- Stiffens the bottom plate of a benchtop oven between two of its four feet and the housing's walls.
- It lies on top of the plate, which is 1.21 mm steel. Datum: the plate's upper face, halfway along the oven.
- Feet: 38 mm across, under the plate, 186 mm ahead of and behind the datum. Each is held by an M6 screw from below, which needs a thread here.
- The housing's front and rear walls stand on the plate, their middles 241 mm from the datum and their inner faces 481 mm apart.
- Free height over the plate: 25 mm, up to a valve.
- Laden, the oven weighs about 1,000 N. On an uneven bench two diagonal feet carry it, so one foot of each rail takes 500 N.
- Two per oven, 1,200 a year.

The feet stand 55 mm in from the walls that bring the weight down, so the floor between them is bent. With 500 N on one foot the moment is 500 x 55 x 427/482 = 24 N m. A 40 mm strip of the 1.21 mm plate alone would see about 2,500 MPa and fold.

A channel with its legs up cures that cheaply. At 40 mm wide and 16 mm high, in 1.21 mm DC01 steel, it has a section modulus of about 160 mm³ at the foot's hole. That brings the stress to roughly 150 MPa, before counting the share of the plate welded under it.

The rail is 478 mm long, so it ends 1.5 mm short of each wall and carries the load practically to it. Its web is just wider than the foot. Two 8.7 mm holes, 372 mm apart, take pressed-in M6 nuts. It is laser-cut, folded and coated together with the plate.

The part in FreeCAD (millimetres):

```python
"""Foot rail. A channel on the bottom plate, which leads the load of two feet into the base's front and rear walls."""

import FreeCAD as App
import Part
from FreeCAD import Vector

SHEET = 1.21
CLINCH = {3: (4.2, 6.3, 1.5), 4: (5.4, 7.9, 2), 5: (6.4, 8.7, 2), 6: (8.7, 11, 4)}  # hole, body, high
FOOT_INSET = 56
FOOT_RAIL_W, FOOT_RAIL_H = 40, 16
BASE_L = 484
BOTTOM_INSET = 3


def channel(length, wide, deep, t):
    """A bent U along x, centred on the origin, that opens toward +z."""
    half = [(wide / 2, 0), (wide / 2, deep), (wide / 2 - t, deep), (wide / 2 - t, t)]
    outline = half + [(-y, z) for y, z in half[::-1]]
    points = [Vector(-length / 2, y, z) for y, z in outline]
    solid = Part.Face(Part.makePolygon(points + points[:1])).extrude(Vector(length, 0, 0))
    for z, radius in ((0, 2 * t), (t, t)):  # outer bends, inner bends
        bends = [e for e in solid.Edges
                 if abs(e.CenterOfMass.x) < 1e-6 and abs(e.CenterOfMass.z - z) < 1e-6]
        solid = solid.makeFillet(radius, bends)
    return solid


part = channel(BASE_L - 2 * BOTTOM_INSET, FOOT_RAIL_W, FOOT_RAIL_H, SHEET)
for x in (-(BASE_L / 2 - FOOT_INSET), BASE_L / 2 - FOOT_INSET):
    part = part.cut(Part.makeCylinder(CLINCH[6][0] / 2, SHEET + 2, Vector(x, 0, -1)))

result = part
Part.show(result)
```
